This part closes the right end of a dustpan and carries one handle pivot. Measure from the pan's front edge on the floor, at mid-width.

The pan's 0.8 mm sheet ends 152.5 mm from the middle, in a hook open to 0.6 mm sheet. Its outside line rises 15.7 mm at 10°, bends over a crease of radius 3, then runs 171 mm, falling 0.25°. Tangent arcs follow: radius 24 through 37.25°, 68 through 47°, 24 through 93° and 300 through 13°, with 1 mm straights between, then 19.2 mm straight.

The shut lid's inside face has a radius of 169.15 mm about a line 141.1 mm back and 90.9 mm below the floor. It should rest on you, with room for paint.

A 7 mm shaft turns in you 98 mm back and 29 mm up, with up to 107 N across it. A 15.3 mm washer outside retains it. Hands reach the mouth; floors are damp. Quantity: 20,000 a year.

The hook asks for 0.6 mm sheet, and DC01 draws and folds well. The panel is blanked, drawn, pierced, and seamed to the pan's sheet.

Its flat lies 147.5 mm from the middle, so a rim can turn outward under the sheet. The rim's edge folds round the hook and into it, 2.3 mm deep. Along the mouth there is no sheet to hold, but the same fold runs on as an empty curl. This gives hands a round edge and the lid a seat: the curl's crest has a radius of 169.0 mm, which leaves 0.15 mm for two coats of 0.07 mm.

The pivot hole is 7.5 mm, so about 0.36 mm of play remains after coating. The load gives 107 N / (7 × 0.6 mm) = 25 MPa in bearing. A cone-shaped boss, 22 mm wide and 1.2 mm high, stiffens the sheet round the hole and gives the washer a raised face to run on.

CAD program (FreeCAD, mm):

```python
"""Side right."""

import FreeCAD as App
import Part
from FreeCAD import Vector
from math import copysign, cos, radians, sin, tan

T, WRAP_T = 0.6, 0.8  # sheet of sides and lid, and of the wrap, which stops the handle
BEND_R = 1.2  # inside radius of pressed corners
WRAP_W = 305
LIP, LIP_R, RAMP = 15.7, 3, 10  # length, crease and slope of the lip
FLOOR, FALL = 171, 0.25  # the floor falls to the back, so that the pan stands on its lip and its heel
LAND = 13  # flat for each hinge leaf
BACK = [(FLOOR, 24, 37 + FALL), (1, 68, 47), (1, 24, 93), (1, 300, 13)]
INSIDE_W = 295
MOUTH_R, MOUTH_TURN = 167, 44  # the curved edge that the lid shuts on
NOSE, RIDGE_R, SEAM_FROM = 6, 14, 3  # the rim begins so far up the lip and eases over its ridge; the seam begins behind that
HOOK, HOOK_PLAY = 2.5, 0.2  # the wrap's edge and the side's edge hook into each other
RIM = [(0, BEND_R + T, 90), ((WRAP_W - INSIDE_W) / 2 - BEND_R - T, 0, 0)]
FOLD = [(0, WRAP_T + T / 2, -180), (HOOK + HOOK_PLAY, WRAP_T / 2, -180), (HOOK, 0, 0)]
BOSS_D, BOSS_TOP_D, BOSS_H = 22, 16, 1.2
PIVOT, PIVOT_HOLE = Vector(0, 98, 29), 7.5  # the hole leaves room for the coat


def toward(angle):
    return Vector(cos(radians(angle)), sin(radians(angle)), 0)


def contour(rows, grow=0, start=Vector(0, 0, 0), heading=RAMP):
    """The line of straights and arcs that the rows give, set out to its right by grow.

    It is a list of end points, with an arc's middle point, or None for a straight, between them.
    """
    points = [start + toward(heading - 90) * grow]
    for straight, radius, turn in rows:
        if straight:
            points += [None, points[-1] + toward(heading) * straight]
        if turn:
            at, r = points[-1], radius + grow * copysign(1, turn)
            middle = at + toward(heading + turn / 4) * (2 * r * sin(radians(abs(turn)) / 4))
            end = at + toward(heading + turn / 2) * (2 * r * sin(radians(abs(turn)) / 2))
            points += [middle, end]
            heading += turn
    return points


def strip(rows, outer=0, inner=-T, **place):
    """The outline between two such lines: a sheet seen on edge."""
    return contour(rows, outer, **place) + [None] + contour(rows, inner, **place)[::-1]


def draw(points, origin=Vector(0, 0, 0), x_dir=Vector(0, 1, 0), y_dir=Vector(0, 0, 1)):
    """Draw a contour as a wire on the plane of x_dir and y_dir."""
    points = [p if p is None else origin + x_dir * p.x + y_dir * p.y for p in points]
    edges = []
    for start, middle, end in zip(points[::2], points[1::2], points[2::2]):
        if middle is None:
            edges.append(Part.LineSegment(start, end).toShape())
        else:
            edges.append(Part.Arc(start, middle, end).toShape())
    return Part.Wire(edges)


def closed(points):
    return points + [None, points[0]]


EASE = (RIDGE_R - LIP_R) * tan(radians(RAMP + FALL) / 2)
SIDE = [(LIP - NOSE - EASE, RIDGE_R, -RAMP - FALL), (FLOOR - EASE, *BACK[0][1:]), *BACK[1:], (2 * LAND, MOUTH_R, MOUTH_TURN)]
SIDE_FLAT = WRAP_T + T + BEND_R  # from the wrap's outside to the flat of a side
RIM_SECTION = dict(start=Vector(-SIDE_FLAT, INSIDE_W / 2, 0), heading=0)
FOLD_SECTION = dict(start=Vector(-WRAP_T, WRAP_W / 2, 0), heading=90)
SEAM_START = dict(start=contour([(LIP, LIP_R, -RAMP - FALL), (SEAM_FROM, 0, 0)])[-1], heading=-FALL)
SEAM_BACK = [(FLOOR - SEAM_FROM, *BACK[0][1:]), *BACK[1:]]


def swept(section, line):
    """A section (x: out from the wrap, y: out from the pan's middle) swept along a line of the pan's profile.

    The line begins with a straight.
    """
    along = (line[2] - line[0]).normalize()
    profile = draw(
        closed(section),
        origin=Vector(0, line[0].x, line[0].y),
        x_dir=Vector(0, along.y, -along.x),
        y_dir=Vector(1, 0, 0),
    )
    return draw(line).makePipeShell([profile], True, False)


def side_line(grow=0):
    return contour(SIDE, grow, toward(RAMP) * NOSE)


def side_boss(x):
    """The cone round the pivot hole, standing on the face at x."""
    return Part.makeCone(
        BOSS_D / 2, BOSS_TOP_D / 2, BOSS_H, PIVOT + Vector(x, 0, 0), Vector(1, 0, 0)
    )


# the teardrop outline of a side's flat panel
outline = draw(closed(side_line(-SIDE_FLAT)), origin=Vector(INSIDE_W / 2, 0, 0))
flat = Part.Face(outline).extrude(Vector(T, 0, 0))

pivot_hole = Part.makeCylinder(PIVOT_HOLE / 2, WRAP_W / 2, PIVOT, Vector(1, 0, 0))

side = (
    flat
    .fuse(swept(strip(RIM, **RIM_SECTION), side_line()))
    .fuse(swept(strip(FOLD, **FOLD_SECTION), contour([*SEAM_BACK, SIDE[-1]], **SEAM_START)))
    .fuse(side_boss(INSIDE_W / 2 + T))
    .cut(side_boss(INSIDE_W / 2))
    .cut(pivot_hole)
    .removeSplitter()
)

result = side
Part.show(result)
```
